Two horizontal lugs stand out from a pedestal's front wall and hold the upper kingpin of a heavy hydraulic arm. They need tying together near their root, so that neither bends up or down alone.

Take the kingpin's axis as datum. The wall's face is 250 mm behind it. The lugs' facing surfaces are 94.5 mm apart. Between them turns the arm's tongue, with a round end of 90 mm radius, and washers of 80 mm radius. The tongue swings 85° to each side.

The arm's weight and the hammer's thrust load the pair with up to 30 kN, down or up. The piece stands in dust and spray. 60 a year.

A single upright plate on the middle plane is enough. Welded to both lugs and to the wall, it makes the two lugs bend as one deep bracket.

It is a plain rectangle of S355, laser-cut. The 94.5 mm height is the gap between the lugs. From the wall it reaches 115 mm forward, so its free edge is 135 mm from the kingpin's axis. That leaves 45 mm to the tongue's round end at any swing angle, and room to weld.

At 20 mm thick, even the full 30 kN passing through it as shear gives only 30,000 / (94.5 × 20) = 16 MPa. It needs no holes or bends.

The model, in OpenSCAD:

```openscad
// Upper lug web, drawn lying flat: x runs from the wall's face (x = 0) towards the kingpin, whose axis is at x = 250; y is up, from midway between the lugs; z is the thickness.

$fn = 96;

PLATE = 20;  // the web's thickness
TONGUE_T = 80;
THRUST_T = 5;
END_PLAY = 0.5;
// one pack of shims over the tongue and one under the washer beneath it, more or fewer shims as the weldments need
PACK_SHIM_T = 1.5;
PACK_SHIMS = 3;
PACK = PACK_SHIMS * PACK_SHIM_T;
LUG_WEB_L = 115;
LUG_GAP = THRUST_T + TONGUE_T + PACK + END_PLAY;  // the upper pair also has a pack under its washer
length = LUG_WEB_L;
width = LUG_GAP + PACK;
thick = PLATE;

module plate() {
    translate([0, -width / 2, 0])
        cube([length, width, thick]);
}

plate();
```
